This is the rotating top of a quadcopter's lift motor, joining magnets, shaft and propeller. Heights are from the motor's underside: the upper bearing's inner ring, 10 x 12.9 mm, ends at 16.5; the 10 mm shaft has a 12 mm head whose underside is at 26; the steel magnet ring, 84 mm outside and 81.2 mm inside, ends at 20.2; and the coils reach 17 mm, out to a radius of 37 mm. The propeller rests at 26 mm and is held by four M3 screws on a 20 mm circle, which reach 5.3 mm below that face. It transmits 37 N and 1.3 N m at 2,500 rpm, and the ring must stay tight from -20 to 80 °C; 800 are needed a year.

Balance decides the process. Bore, bearing face and skirt are turned in one chucking, so the magnets run true to the shaft. The bell is 6061-T6, hollowed on the mill and anodised with its fits masked.

The skirt is 81.28 mm across, a 0.08 mm press in the ring. Aluminium shrinks more than steel: 40 K of cooling takes about 0.04 mm and leaves half the grip. Retaining compound helps. A 1 mm flange above the skirt stops the ring.

The disc is 2 mm thick and clears the coils by 2.2 mm. Eight 18 mm windows let air through and save mass, with ribs 3.4 mm wide between them. The torque is only 6 N per rib at that radius.

The 9.97 mm bore is pressed on the shaft. A 12.6 mm boss below it meets only the bearing's inner ring. The hub, 30 mm across, gives the propeller screws 6.8 mm of thread depth.

The part in CadQuery (millimetres):

```python
"""Motor bell."""

import math
import cadquery as cq


def polar(r, angle):
    return r * math.cos(math.radians(angle)), r * math.sin(math.radians(angle))


MOTOR_D = 84
YOKE_BORE = 81.2
YOKE_TO = 20.2
BEARING_6800 = (10, 19, 5, 12.9)  # bore, outside, width, inner ring
BEARING_Z = (2, 11.5)
BEARING_TOP = BEARING_Z[1] + BEARING_6800[2]
BELL_Z, BELL_TOP, HUB_D, HUB_TOP = 19.2, 21.2, 30, 26
BELL_WINDOWS, BELL_WINDOW_D, BELL_WINDOW_R = 8, 18, 28
BELL_POCKET, YOKE_GRIP = (6.3, 39.1), 0.08  # the magnet ring is pressed on the bell's skirt, and stays tight from -20 to 80 deg C
PROP_CIRCLE = 20
BELL_OUT = [(YOKE_BORE / 2 - 0.3, BEARING_TOP), ((YOKE_BORE + YOKE_GRIP) / 2, BEARING_TOP + 0.4), ((YOKE_BORE + YOKE_GRIP) / 2, YOKE_TO), (MOTOR_D / 2, YOKE_TO),
            (MOTOR_D / 2, BELL_TOP - 0.5), (MOTOR_D / 2 - 0.5, BELL_TOP), (HUB_D / 2 + 2, BELL_TOP), (HUB_D / 2, BELL_TOP + 2), (HUB_D / 2, HUB_TOP)]
BELL_BORE = BEARING_6800[0] - 0.03  # pressed on the shaft
BELL_IN = [(BELL_BORE / 2, BEARING_TOP), (BELL_BORE / 2, HUB_TOP - 0.4), (BELL_BORE / 2 + 0.4, HUB_TOP)]

PROP_SCREWS = [polar(PROP_CIRCLE / 2, a) for a in (45, 135, 225, 315)]
BELL_VENTS = [polar(BELL_WINDOW_R, k * 360 / BELL_WINDOWS) for k in range(BELL_WINDOWS)]

pocket = cq.Workplane("XY").circle(BELL_POCKET[1]).circle(BELL_POCKET[0]).extrude(BELL_Z)
vents = cq.Workplane("XY").pushPoints(BELL_VENTS).circle(BELL_WINDOW_D / 2).extrude(HUB_TOP)
screws = cq.Workplane("XY").pushPoints(PROP_SCREWS).circle(1.5).extrude(HUB_TOP)

bell = (
    cq.Workplane("XZ")
    .polyline(BELL_OUT + BELL_IN[::-1])
    .close()
    .revolve(360, (0, 0, 0), (0, 1, 0))
    .cut(pocket)
    .cut(vents)
    .cut(screws)
)

result = bell
```
